What it does: forms the top surface of a drone's left wing, from y 0.3 to 1,018.

Datum: x forward, y left from the centreline, z up from the belly; mm.
- Leading edge: x 1,003 at y 0, 875 at y 215, 411 at y 988. Trailing edge: 497, 484 and 236.5. At the same stations the leading edge lies at z 123, 127 and 141.5, the trailing edge at z 126, 131 and 148.
- Crest: 33.5, 28.5 and 10.8 over a base line that sags under the chord, by 0, 6.6 and 3.3 at two thirds of the way back. This reflex trims the wing at cruise.
- Inside: 3 mm honeycomb lining from y 45.8 outward, ribs up to 248 apart, and a strip behind the leading edge, lapped by 10. All are bonded.
- The lower skin meets it at both edges.
- Elevon: hinge line 68 ahead of the trailing edge, from y 525 outward.
- Lugs rise through it: 14 x 3 at x 520, y 54.5, and 18 x 4 at x 882, y 47.7.
- Air load: up to 400 Pa.
- 150 a year. No laminating and no costly moulds.

A surface over a metre long, with double curvature and no mould budget, suits vacuum forming over a plug. The skin ends at the leading edge, where the lower one begins, so it has no undercut and lifts straight off.

The lining gives the stiffness, so the ABS only has to hold the shape and take paint. At 0.4 mm, some 0.29 m² weighs about 0.12 kg; each further 0.1 mm would add 30 g.

A router trims the outline. Behind the elevon's hinge line the skin is cut away, from 1.4 mm ahead of the line and 1.5 mm inboard of the elevon's end. The lugs pass through slots of 17 x 5 and 20.6 x 5 mm, which clear them by at least 0.5 all round. Inside corners have a 1.6 mm radius, so a 3 mm cutter can follow them.

The model, in build123d:

```python
"""Left upper skin."""

from functools import cache
from math import atan2, cos, degrees, pi, sqrt
from build123d import *

SKIN = 0.4
WALL = 1.0
PLY = 3
PLATE = 3  # aluminium fittings
BOND = 0.1  # glue line under a skin
SEAM = 0.08  # half the glue line between two skins
HALF_SPAN = 1046
ROOT_Y, KINK_Y, ROUND_Y, TIP_Y = 0.3, 215, 988, 1018
WING = [(0, 1003, 123, 497, 126, 33.5, 15), (KINK_Y, 875, 127, 484, 131, 28.5, 13),
        (ROUND_Y, 411, 141.5, 236.5, 148, 10.8, 6), (HALF_SPAN, 360, 143, 218, 149.2, 9.5, 5.5)]
REFLEX = [(0, 0), (KINK_Y, 6.6), (ROUND_Y, 3.3), (HALF_SPAN, 2.8)]
ELEVON_Y0 = 525
ELEVON_Y1 = 1016
ELEVON_CHORD = 68
ELEVON_RIG = 3.4
HINGE_GAP, END_GAP = 2.8, 1.5
LEAD_X, LEAD_Y, LEAD_HOLE = 646, 26, 14  # the servo lead leaves the wing here
HORN_S = 130
HORN_R = 20
SERVO_AHEAD, SERVO_RISE = 64, 9  # servo shaft from the hinge line, and over the lower skin
BAY_MID = (-8, -17)
BAY_COVER = (61, 56)
BAY_FRAME = (69, 66)
BAY_SEAT = -8.55  # face between cover and frame
SIDE_Y = 50
TONGUE_Y = 47.7
TONGUE_T = 4
TONGUE_W = 18
FRONT_CATCH, REAR_CATCH = (882, 96), (672, 103)  # x, z
EYES = [(520, 143), (993, 146.5)]
EYE_R = 7
CUT = Mode.SUBTRACT


def along(rows, at):
    """The row at a station, on straight lines between the given ones."""
    a, b = next((pair for pair in zip(rows, rows[1:]) if at <= pair[1][0]), rows[-2:])
    return [p + (q - p) * (at - a[0]) / (b[0] - a[0]) for p, q in zip(a[1:], b[1:])]


def steps(a, b, count):
    return [a + (b - a) * k / (count - 1) for k in range(count)]


def curve(points):
    return Edge.make_spline([Vector(p) for p in points], parameters=list(range(len(points))))


def closed(*runs):
    """One outline through runs of points: a spline along each run, a straight line to the next."""
    edges = []
    for run, after in zip(runs, runs[1:] + runs[:1]):
        if len(run) > 1:
            edges.append(curve(run))
        if (Vector(run[-1]) - Vector(after[0])).length > 1e-6:
            edges.append(Edge.make_line(run[-1], after[0]))
    return Wire(edges)


def outline(points, radius=0):
    face = Face(Wire.make_polygon(points))
    face = face.fillet_2d(radius, face.vertices()) if radius else face
    return face if face.normal_at().Z > 0 else -face


def placed(point, way, x_dir=None):
    return Location(Plane(origin=point, x_dir=x_dir, z_dir=way))


CHORD_SHARES = [1 - cos(a) for a in steps(0, pi / 2, 19)]


def wing_shape(u):
    """Thickness along the chord, 1 at the crest; hollow toward the trailing edge."""
    return sqrt(u) * (1 - u) ** 1.35 / 0.34


def reflex(u, y):
    return along(REFLEX, abs(y))[0] * 6.75 * u * u * (u - 1)


def wing_z(x, y, side, out=0, share=1):
    """Height of the inside of the upper (1) or lower (-1) skin, or `out` beyond it."""
    nose, nose_z, tail, tail_z, above, below = along(WING, abs(y))
    u = min(max((nose - x) / (nose - tail), 0), 1)
    return nose_z + (tail_z - nose_z) * u + reflex(u, y) + side * (SEAM + out + share * (above if side > 0 else below) * wing_shape(u))


def wing_mid(x, y):
    return (wing_z(x, y, 1) + wing_z(x, y, -1)) / 2


def aerofoil(y, side, out=0, back=0, share=1):
    """Points of one surface from nose to tail, `out` beyond the inside of the skin."""
    nose, nose_z, tail, tail_z, above, below = along(WING, abs(y))
    height, points = share * (above if side > 0 else below), []
    for u in CHORD_SHARES:
        blunt = max(0, 1 - u / 0.08) ** 3
        points.append((nose - back + (tail - nose + back) * u + 0.8 * out * blunt, y,
                       nose_z + (tail_z - nose_z) * u + reflex(u, y) + side * (SEAM + height * wing_shape(u) + out * sqrt(1 - blunt ** 2))))
    return points


def hinge_point(y):
    x = along(WING, y)[2] + ELEVON_CHORD
    return Vector(x, y, wing_mid(x, y))


HINGE_WAY = (hinge_point(ELEVON_Y1) - hinge_point(ELEVON_Y0)).normalized()
FORWARD = HINGE_WAY.cross(Vector(0, 0, 1)).normalized()
HINGE = placed(hinge_point(ELEVON_Y0), FORWARD.cross(HINGE_WAY), FORWARD) * Rot(0, ELEVON_RIG, 0)  # x forward, y along the left hinge line
HINGE_SWEEP = degrees(atan2(FORWARD.Y, FORWARD.X))


def spot(place, x=0, y=0, z=0):
    return (place * Pos(x, y, z)).position


def skin_over_hinge(x, y, side):
    """Height of a skin's inside over the hinge line's plane."""
    p = spot(HINGE, x, y)
    return wing_z(p.X, p.Y, side) - p.Z


SERVO_TILT = degrees(atan2(skin_over_hinge(SERVO_AHEAD - 38, HORN_S - 17, -1) - skin_over_hinge(SERVO_AHEAD + 22, HORN_S - 17, -1), 60))
SERVO = HINGE * Pos(SERVO_AHEAD, HORN_S, skin_over_hinge(SERVO_AHEAD, HORN_S - 17, -1) + SERVO_RISE) * Rot(0, SERVO_TILT, 0)
FRAME_RIM = [spot(SERVO, BAY_MID[0] + a * BAY_FRAME[0] / 2, BAY_MID[1] + b * BAY_FRAME[1] / 2, BAY_SEAT) for a in (-1, 0, 1) for b in (-1, 1)]
SERVO *= Pos(0, 0, max(wing_z(p.X, p.Y, -1) - p.Z for p in FRAME_RIM) + BOND / 2)  # the flat frame lies on the curved skin


@cache
def wing_skin(side):
    return Solid.make_loft([closed(aerofoil(y, side, SKIN), aerofoil(y, side)[::-1]) for y in (ROOT_Y, KINK_Y, ROUND_Y, TIP_Y)], True)


def behind_hinge(ahead, y0, y1):
    """Corners in plan of what lies behind a line parallel to the hinge."""
    edge = [(hinge_point(y).X + ahead / FORWARD.X, y) for y in (y0, y1)]
    return edge + [(x - ELEVON_CHORD - 20, y) for x, y in edge[::-1]]


def wing_openings(side):
    """In plan: the elevon's bay, slots for lugs and tongues, and below a notch for the horn, the servo's hatch and its lead's hole."""
    with BuildSketch() as plan:
        add(outline(behind_hinge(HINGE_GAP / 2, ELEVON_Y0 - END_GAP, TIP_Y + 10), 1.6))
        with Locations((EYES[0][0], SIDE_Y + PLY + PLATE / 2)):
            RectangleRounded(2 * EYE_R + 3, PLATE + 2, 1.6)
        with Locations(*[(x, TONGUE_Y) for x, _ in ([FRONT_CATCH] if side > 0 else [FRONT_CATCH, REAR_CATCH])]):
            RectangleRounded(TONGUE_W + 2.6, TONGUE_T + 1, 1.6)
        if side < 0:
            with Locations((LEAD_X, LEAD_Y)):
                Circle(LEAD_HOLE / 2)
            eye = spot(HINGE, 0, HORN_S, -HORN_R)
            with Locations((eye.X, eye.Y)):
                RectangleRounded(9, PLATE + 2, 1.6, rotation=HINGE_SWEEP)
            middle = spot(SERVO, *BAY_MID, BAY_SEAT - WALL / 2)
            with Locations((middle.X, middle.Y)):
                RectangleRounded(BAY_COVER[0] + 1, BAY_COVER[1] + 1, 4.5, rotation=HINGE_SWEEP)
    return plan.sketch


@cache
def wing_panel(side):
    with BuildPart() as skin:
        add(wing_skin(side))
        extrude(wing_openings(side), 200, dir=(0, 0, 1), mode=CUT)
    return skin.part


result = wing_panel(1)
```
